Some 190 W of heat and 20 N m of torque leave a servo motor's stator through this part, which surrounds a steel core 80.1 mm across and 90 mm long with two tabs, 3.8 mm wide and reaching 40.7 mm from the axis, at 210° and 330°. The end shields' faces stand 83 mm apart, and the core reaches 3.5 mm past each; the shields have 83 mm bores, 5.5 mm deep in front and 4 mm at the rear, and O-rings in rebates 85.4 mm across that need an unbroken face, while four M4 tie screws pass on a 90.5 mm circle at 60°, 120°, 240° and 300°. M6 mounting screws with 12 mm washers, on a 100 mm circle at the diagonals, must stay reachable alongside, the housing may run 100 K above room temperature, and 5,000 are needed a year.

An extruded 6063-T6 profile keeps the same section from end to end, without draft, and brings the screw ports and tab grooves with it. Only the ends and the bore are turned.

The bore is 80 mm, so the core is held by a 0.1 mm shrink fit. Over 100 K the aluminium outgrows the steel by 11 × 10⁻⁶ × 80 × 100 = 0.09 mm, and the grip nearly goes. The core is therefore shrunk in over retaining compound for 200 °C, which keeps the grip and the way for the heat; 20 N m load it with only some 0.02 N/mm² in shear. The tabs clock the core and back the compound up: they can carry the torque, 250 N each, in grooves 4.2 mm wide that lie under the lower ribs, where the wall is thick. Alone they would not do, as their 0.4 mm of play would let a hot core rock at each reversal.

A lip of 78.4 mm bore in the front spigot stops the core as it goes in. The spigots are turned to 82.88 mm, because the core widens them by about 0.09 mm. The 4.8 mm screw ports start 42.85 mm from the axis, just outside the O-ring rebates. A body radius of 43.5 mm leaves 6.5 mm to the centres of the mounting screws.

The model, in build123d:

```python
"""Stator housing."""

import math
from build123d import *

HOUSING_L = 83
BODY_SECTION = (43.7, 43.7, 43.5, 5.5, 25, 27.5)  # the corners leave room for M6 mounting screws with their washers
SIDE_R, BAND_FOOT, BAND_CORNER_R, ROOT_R = 62, 33, 2, 1.8
RIB_CIRCLE, RIB_ANGLES = 88, (30, 150, 210, 330)
TIE_CIRCLE, TIE_ANGLES = 90.5, (60, 120, 240, 300)
FLUTE_X, FLUTE_R, FLUTE_DEEP = (19.3, 22.2), 0.8, 0.5
SHEET_T = 0.5
SHEETS = 180
STACK_L = SHEET_T * SHEETS
SPIGOT_L = (STACK_L - HOUSING_L) / 2  # the stack reaches this far into each of the housing's spigots
HOUSING_BORE = 80
HOUSING_EDGE = 0.3
LIP_BORE, LIP_L, LIP_RELIEF = 78.4, 1.5, (80.4, 1.3)  # the stack stops on a lip in the front spigot
TAB_ANGLES = RIB_ANGLES[2:]
TAB_GROOVE = (4.2, 40.85, 0.4)
SEAT_D = 83
SPIGOT_PLAY = 0.12
SCREW_PORT = 4.8  # for the tie screws in the housing, outside the O-rings


def polar(radius, degrees):
    return radius * math.cos(math.radians(degrees)), radius * math.sin(math.radians(degrees))


def on_circle(diameter, angles):
    return [polar(diameter / 2, angle) for angle in angles]


RIB_CENTRES, TIE_CENTRES = on_circle(RIB_CIRCLE, RIB_ANGLES), on_circle(TIE_CIRCLE, TIE_ANGLES)


def half_section(corners):
    """A face to revolve about Z, from corners (diameter, z) or (diameter, z, fillet radius)."""
    with BuildSketch(Plane.XZ) as half:
        Polygon(*[(corner[0] / 2, corner[1]) for corner in corners], align=None)
        for diameter, z, radius in [corner for corner in corners if len(corner) == 3]:
            fillet(half.vertices().sort_by_distance((diameter / 2, z, 0))[0], radius)
    return half.sketch


def motor_outline(section, grow=0.0, z=0.0):
    """The motor's cross-section at z: a circle with flattened sides, two ribs a side, and a band above and below."""
    side, top, round_r, rib_r, band_top, band_foot = (size + grow for size in section)
    rib_x, rib_y = RIB_CENTRES[0]
    with BuildSketch() as flanks:
        Rectangle(2 * side + 2, 2 * rib_y)
        for way in (1, -1):
            with Locations(Location((way * (side - SIDE_R - grow), 0), 90)):
                Circle(SIDE_R + grow, mode=Mode.INTERSECT)
    with BuildSketch(Plane.XY.offset(z)) as outline:
        Circle(round_r)
        Rectangle(2 * rib_x, 2 * top - 2, mode=Mode.INTERSECT)
        add(flanks.sketch)
        for angle in RIB_ANGLES:
            with Locations(Location(polar(RIB_CIRCLE / 2, angle), angle + 180)):
                Circle(rib_r)
        band = [(band_top, -top), (band_foot, -BAND_FOOT), (band_foot, BAND_FOOT), (band_top, top)]
        Polygon(*band, *[(-x, -y) for x, y in band], align=None)
        fillet([v for v in outline.vertices() if abs(v.Y) < top - 1], ROOT_R - grow)
        fillet([v for v in outline.vertices() if abs(v.Y) > top - 0.01], BAND_CORNER_R + grow)
    return outline.sketch


def flute_centres():
    height = BODY_SECTION[1] + FLUTE_R - FLUTE_DEEP
    return [(sx * x, sy * height) for x in FLUTE_X for sx in (1, -1) for sy in (1, -1)]


def radial_bar(size, angle):
    """A tab, groove or notch at this angle, from well inside the round that it stands on."""
    width, reach, radius = size
    with BuildSketch() as bar:
        with Locations(Location(polar(reach, angle), angle)):
            RectangleRounded(width, width, radius, align=(Align.MAX, Align.CENTER))
    return bar.sketch


def housing_bore():
    """The extrusion's hollow, with the grooves for the stack's tabs."""
    with BuildSketch() as hollow:
        Circle(LIP_BORE / 2)
        add([radial_bar(TAB_GROOVE, angle) for angle in TAB_ANGLES])
    return hollow.sketch


def housing_profile():
    with BuildSketch() as profile:
        add(motor_outline(BODY_SECTION))
        with Locations(*flute_centres()):
            Circle(FLUTE_R, mode=Mode.SUBTRACT)
        with Locations(*TIE_CENTRES):
            Circle(SCREW_PORT / 2, mode=Mode.SUBTRACT)
        add(housing_bore(), mode=Mode.SUBTRACT)
    return profile.sketch


front, rear, relief_end = -SPIGOT_L - LIP_L, HOUSING_L + SPIGOT_L, LIP_RELIEF[1] - SPIGOT_L
spigot, edge = SEAT_D - SPIGOT_PLAY, HOUSING_EDGE
with BuildPart() as housing:
    extrude(housing_profile(), amount=HOUSING_L)
    revolve(half_section([(0, front), (spigot - 2 * edge, front), (spigot, front + edge), (spigot, rear - edge), (spigot - 2 * edge, rear), (0, rear)]), Axis.Z)
    extrude(housing_bore(), amount=STACK_L, both=True, mode=Mode.SUBTRACT)
    revolve(half_section([(0, -SPIGOT_L), (LIP_RELIEF[0], -SPIGOT_L), (LIP_RELIEF[0], relief_end), (HOUSING_BORE, relief_end), (HOUSING_BORE, rear - edge),
                          (HOUSING_BORE + 2 * edge, rear), (0, rear)]), Axis.Z, mode=Mode.SUBTRACT)

result = housing.part
```
